- Fixes the closed end of an air bellows to the cloth over a child's fingertip, so that the bellows can push the finger closed and pull it open.
- Datum: the bellows' axis at the end of its last fold. Beyond it come a 9 mm groove, 1.6 mm long, then an 11.5 mm round end that stops at 8.1 mm.
- Behind the datum the folds are 18 mm in diameter and curve towards the cloth, 70 degrees in 42 mm.
- The 1.5 mm neoprene passes 11 mm from the datum, tilted 20 degrees to the axis so that the gap widens under the folds.
- The bellows comes in from one side, after this part is on the cloth.
- Push 23 N at most; pull 11 N under suction.
- The next finger's actuator is 22.5 mm away.
- Needed: 50,000 a year.

Pushing is easy: a 1.05 mm end wall takes it. Pulling is what shapes the part. A 1.3 mm lip drops into the bellows' groove, and its 7.6 mm throat lets the soft 9 mm neck snap in sideways. PP gives a tough clip, and 50,000 a year suits injection moulding, with slides for the side pocket and the sole.

Suction pulls 11 N at 11 mm above the cloth, about 120 N mm, and levers the cap back. A 14 mm heel under the folds resists it, sewn through two pairs of holes. The round folds leave most room at the edges, so the stiffness goes there: rails about 1.5 mm wide at the front holes, 3.7 mm high on the closed side and 2.8 mm on the open side, where the folds slide in. With a 2.2 mm pad at the front holes, I estimate 12 to 15 MPa in the rails and 18 to 22 MPa at the hole edges, against a yield of 33 MPa; it needs a cycle test.

The wedge above the sole takes up the 20 degrees and is cored out from below.

The model, in CadQuery:

```python
"""Tip anchor. A cap over the bellows' tip, on a wedge whose heel is sewn on behind it."""

import math
import cadquery as cq

DRAFT = 1
LEAN = math.tan(math.radians(DRAFT))
PLAY = 0.1
CUFF_D = 11.5
TIP_GROOVE_D = 9
TIP_END = 8.1
ANCHOR_WIDTH = 14.2
SHOULDER = 2.6
AXIS_HEIGHT, END_PLAY, ANCHOR_DRAFT = 11, 0.25, 0.8
WEB_THICK = 1.1  # the floor between the pocket for the bellows' tip and the hollow in the wedge
FOOT_THICK = 1.2
SEW_HOLE_D = 1.6
SEW_HOLE_SPAN = 6
TIP_ANCHOR_LENGTH, LIP_THICK, LIP_MOUTH = 9, 1.3, 7.6
TIP_TILT = 20  # its foot is a wedge, so that the folds rest half way between the straight and the closed finger
HEEL, TIP_HOLES = 14, (6.6, 11.6)  # from under the last fold back along the cloth
HEEL_THICK, RAIL_HEIGHT, RAIL_WIDTH, HEEL_LAND = 2.2, 3.7, 1.9, 7.6
SILL_HEIGHT = 2.8  # the rail on the open side is lower, so that the folds slide in over it
CELL_R, RAIL_R = 1.5, 1.2  # round the corners where the heel grows from the hollow wedge
HEEL_HOLE_D = 1.9  # the front tack's holes lean with the wedge, and still pass a needle that is square to the cloth
TIP_FOOT = cq.Plane(cq.Location((0, 0, 0), (1, 0, 0), -TIP_TILT) * cq.Location((0, 0, -AXIS_HEIGHT)))


def sew_holes(back, d=SEW_HOLE_D, foot=FOOT_THICK):
    """The pair of holes that a tack goes through; they lie along the draw of the mould's slide."""
    points = [TIP_FOOT.toWorldCoords((side * SEW_HOLE_SPAN / 2, back, foot / 2)) for side in (-1, 1)]
    return cq.Workplane("XY", origin=(0, 0, -foot)).pushPoints(points).circle(d / 2).extrude(2 * foot)


def lip_face():
    return cq.Workplane("XZ", origin=(0, -END_PLAY - LIP_THICK, 0))


def tip_pocket():
    """The room for the bellows' tip, between lip and end wall; open towards the little finger."""
    r = CUFF_D / 2 + PLAY
    mouth = r + ANCHOR_WIDTH * LEAN
    end_wall = cq.Plane(origin=(0, -TIP_END - PLAY, 0), xDir=(1, LEAN, 0), normal=(-LEAN, 1, 0))
    return (
        lip_face()
        .moveTo(0, r)
        .threePointArc((r, 0), (0, -r))
        .lineTo(-ANCHOR_WIDTH, -mouth)
        .lineTo(-ANCHOR_WIDTH, mouth)
        .close()
        .extrude(TIP_ANCHOR_LENGTH - LIP_THICK)
        .cut(cq.Workplane(end_wall).rect(4 * ANCHOR_WIDTH, 4 * ANCHOR_WIDTH).extrude(-TIP_ANCHOR_LENGTH))
    )


def tip_cell():
    """Cores the wedge out from below"""
    length = TIP_END - END_PLAY - LIP_THICK - 0.2
    profile = cq.Sketch().rect(ANCHOR_WIDTH - 2 * RAIL_WIDTH, length).vertices().fillet(CELL_R)
    return (
        cq.Workplane("XY", origin=(0, -END_PLAY - LIP_THICK - length / 2, -CUFF_D / 2 - PLAY - WEB_THICK))
        .placeSketch(profile)
        .extrude(-AXIS_HEIGHT, taper=-DRAFT)
    )


half, under, throat = ANCHOR_WIDTH / 2, -2 * AXIS_HEIGHT, LIP_MOUTH / 2
outline = cq.Sketch().polygon(
    [(half, under), (half, half - SHOULDER), (half - SHOULDER, half), (-half, half), (-half, under), (half, under)]
)
for u, v, radius in [(half, half - SHOULDER, 4), (half - SHOULDER, half, 2), (-half, half, 1)]:
    outline = outline.reset().vertices(cq.selectors.NearestToPointSelector((u, v, 0))).fillet(radius)
outline = outline.reset()
keyhole = [(0, throat), (-3, throat), (-half - 1, CUFF_D / 2), (-half - 1, -CUFF_D / 2), (-3, -throat), (0, -throat)]
side = cq.Plane(origin=TIP_FOOT.origin, xDir=TIP_FOOT.yDir, normal=TIP_FOOT.xDir)

anchor = (
    lip_face()
    .placeSketch(outline)
    .extrude(TIP_ANCHOR_LENGTH - LIP_THICK, taper=ANCHOR_DRAFT)
    .union(lip_face().placeSketch(outline).extrude(-LIP_THICK, taper=ANCHOR_DRAFT))
    .cut(lip_face().circle(TIP_GROOVE_D / 2 + PLAY / 2).extrude(-LIP_THICK))
    .cut(lip_face().polyline(keyhole).close().extrude(-LIP_THICK))
)

# the heel, with a rail along each edge
heel_half, floor_half = half - 0.2, half - RAIL_WIDTH
heel = (
    cq.Workplane(side)
    .polyline([(0, 0), (HEEL, 0), (HEEL, FOOT_THICK), (HEEL_LAND, RAIL_HEIGHT), (0, RAIL_HEIGHT)])
    .close()
    .extrude(half, both=True)
    .intersect(
        cq.Workplane(TIP_FOOT)
        .polyline([(-heel_half, 0), (heel_half, 0), (heel_half - HEEL * LEAN, HEEL), (-heel_half + HEEL * LEAN, HEEL)])
        .close()
        .extrude(AXIS_HEIGHT)
    )
    .cut(
        cq.Workplane(TIP_FOOT)
        .workplane(offset=SILL_HEIGHT)
        .center(-half / 2, HEEL / 2)
        .rect(half, HEEL)
        .extrude(AXIS_HEIGHT)
    )
    .cut(
        cq.Workplane(TIP_FOOT)
        .workplane(offset=FOOT_THICK)
        .polyline([(-floor_half + HEEL * LEAN, 0), (floor_half - HEEL * LEAN, 0), (floor_half, HEEL), (-floor_half, HEEL)])
        .close()
        .extrude(AXIS_HEIGHT)
    )
)

# the pad under the front tack
pad_end = TIP_HOLES[1] - SEW_HOLE_D
pad = (
    cq.Workplane(side)
    .polyline([(0, 0), (pad_end, 0), (pad_end, FOOT_THICK), (HEEL_LAND, HEEL_THICK), (0, HEEL_THICK)])
    .close()
    .extrude(half - RAIL_WIDTH / 2, both=True)
)

anchor = anchor.union(heel).union(pad)
rail_top = anchor.faces(cq.selectors.DirectionNthSelector(TIP_FOOT.zDir, -1))
anchor = rail_top.edges("<Y").fillet(RAIL_R)

result = (
    anchor.cut(cq.Workplane(TIP_FOOT).rect(6 * HEEL, 6 * HEEL).extrude(-3 * AXIS_HEIGHT))
    .cut(tip_pocket())
    .cut(tip_cell())
    .cut(sew_holes(TIP_HOLES[0], HEEL_HOLE_D, HEEL_THICK))
    .cut(sew_holes(TIP_HOLES[1]))
)
```
